A small combat robot's metal pan needs a cover that keeps blades and debris off the electronics and lets a 2.4 GHz receiver beneath it hear its transmitter; 400 are needed a year, at no more than 30 g each. With x from the centreline and y rearward, the pan is 163 mm wide from y −74 to −27.5 and 108 mm wide from there to y 29, with 57 mm tyres turning just outside the narrow part on axles at y 3, 15 mm below the pan's top, and it offers 6-32 threads at x ±46.7, y −5.2 and at x ±73, y −33 and −63.3. Through the front rise two uprights, out to x ±19.1 and back to y −63.5, and between them spin teeth that stay within x ±9.5 and reach back to y −51.5 at the cover's height. Guards on the pan's sloping front, fitted after the cover, fold back over its front edge; their flaps are level from y −72.9 rearward, with their undersides 1.8 mm above the pan's top.

A metal cover would all but enclose the receiver in metal, and at this area 1.5 mm aluminium weighs 51 g. Polycarbonate of the same thickness weighs 23 g and bends under a blow where a brittle plastic would crack. It is flat, so a steel-rule die cuts outline and holes in one stroke.

The outline follows the pan's sides, 0.5 mm proud at the wings and 0.3 mm at the tail, where the tyres leave little room. Behind the wings it overhangs the pan by 3 mm and stays 2.7 mm from the tyres. At the front it stops at y −71.8, behind the guards' bend and 0.3 mm below their flaps, which cover the gap ahead of it. The front has a stepped notch. Its wide part clears the uprights by 1.4 mm at each side. Its narrow part runs back to y −48, 3.5 mm behind the teeth's path, with at least 2.8 mm beside them.

Six 4 mm holes give the 3.5 mm screws play for the pan's folding errors. Corners have a 0.75 mm radius, so cracks have no sharp notch to start from.

CAD program (CadQuery, mm):

```python
"""Lid."""

import cadquery as cq

CLEAR_6 = 4.0
REAR_Y = 29
ARMOUR_X = 73
LID_SCREWS = [(side * x, y) for side in (1, -1) for x, y in ((46.7, -5.2), (ARMOUR_X, -33), (ARMOUR_X, -63.3))]
ARMOUR = 1.5
LID_REAR_X, LID_FRONT_X = 54.3, 82
LID_STEP_Y, LID_FRONT_Y, LID_R = -24.5, -71.8, 0.75
LID_NOTCHES = ((20.5, -57.2), (12.3, -48))  # half width and rear end: for the uprights, for the drum


def mirrored(half):
    """A whole outline from its +x half."""
    return [*half, *((-x, y) for x, y in reversed(half))]


def lid_outline():
    (wide, wide_end), (narrow, narrow_end) = LID_NOTCHES
    return mirrored([(narrow, narrow_end), (narrow, wide_end), (wide, wide_end), (wide, LID_FRONT_Y), (LID_FRONT_X, LID_FRONT_Y), (LID_FRONT_X, LID_STEP_Y), (LID_REAR_X, LID_STEP_Y), (LID_REAR_X, REAR_Y)])


lid = (
    cq.Workplane("XY")
    .polyline(lid_outline())
    .close()
    .extrude(ARMOUR)
    .edges("|Z")
    .fillet(LID_R)
    .faces(">Z")
    .workplane(origin=(0, 0, ARMOUR))
    .pushPoints(LID_SCREWS)
    .hole(CLEAR_6)
)

result = lid
```
